On a cable stripper, a belt runs up from the front into the underside of a large pulley, on the side where the operator stands. This strip covers the belt's back there. Angles are below the horizontal, behind the pulley's axis. The belt's back lies on a 172 mm radius and meets the pulley between 60° and 69°, as the belt is tensioned. The main guard above has a 180 mm outside radius and ends at 35°. The pulley's rim lies 55 to 83 mm out from the stand's leg. A 1.5 mm sheet side on the leg and another beyond the pulley will be welded to the strip. It meets chips and knocks but no steady load. The yearly need is 300.

The strip continues the main guard's line, so it takes the same 180 mm radius and begins at 37°, about 6 mm below the guard's end. It is 1.5 mm DC01, cut as a plain strip and rolled, with no tool of its own.

The round part ends at 50°, before the belt meets the pulley. From there a straight tail of 135 mm runs forward and down. It is steeper than the belt and draws away from it: the gap at the open end is about 37 mm at first and still 27 mm with the belt fully taken up. A slapping belt has room, and the nip stays covered from behind and from both sides at every tension.

By itself the open end is not safe. The belt runs into it and the gap narrows to 6.5 mm, so a hand that enters there is drawn in. The belt meets the pulley only about 90 mm inside, where ISO 13857 asks for 850 mm behind a slot this wide. So a closed guard is asked of the drive's designer, as a piece of its own that runs on from here and from the main guard, round both runs of the belt and the lower pulley. It must reach at least 420 mm beyond the open end, to take in that pulley with the belt fully taken up, and clear it over its whole 75 mm of travel. It is bolted to the stand, and at least 88.5 mm wide inside: the strip's 87 mm and the 1.5 mm outer side sheet. It laps the last 20 mm of the tail and of that sheet from outside, and butts on the edge of the sheet at the leg, so the tail stays plain. The drive must not run without it.

At 87 mm wide, the strip reaches from the inner side sheet to 5.5 mm beyond the pulley's rim.

The model, in build123d, is of the strip alone, without its side sheets and the closed guard:

```python
"""Nip guard rim. The origin is on the pulley's axis, 1.5 mm out from the leg; x points back, y up, and the strip runs outward along -z."""

import math
from build123d import *

ROLLER_Z = 660
GUARD_SHEET = 1.5
BELT_GUARD = (ROLLER_Z, 180, 56, 122, 22)
NIP_START, NIP_END, NIP_TAIL, NIP_WIDTH = -50, -37, 135, 87
NZ = (0, 0, -1)


def sin(degrees):
    return math.sin(math.radians(degrees))


def cos(degrees):
    return math.cos(math.radians(degrees))


def nip_point(angle, inset=0, along=0):
    """A point of the nip guard's rim, on its round or so far along its tail."""
    r = BELT_GUARD[1] - inset
    return (r * cos(angle) + along * sin(angle), r * sin(angle) - along * cos(angle))


def nip_line(inset):
    RadiusArc(nip_point(NIP_END, inset), nip_point(NIP_START, inset), BELT_GUARD[1] - inset)
    Line(nip_point(NIP_START, inset), nip_point(NIP_START, inset, NIP_TAIL))


with BuildPart() as rim:
    with BuildSketch():
        with BuildLine():
            for inset in (0, GUARD_SHEET):
                nip_line(inset)
            Line(nip_point(NIP_END), nip_point(NIP_END, GUARD_SHEET))
            Line(nip_point(NIP_START, 0, NIP_TAIL), nip_point(NIP_START, GUARD_SHEET, NIP_TAIL))
        make_face()
    extrude(amount=NIP_WIDTH, dir=NZ)

result = rim.part
```
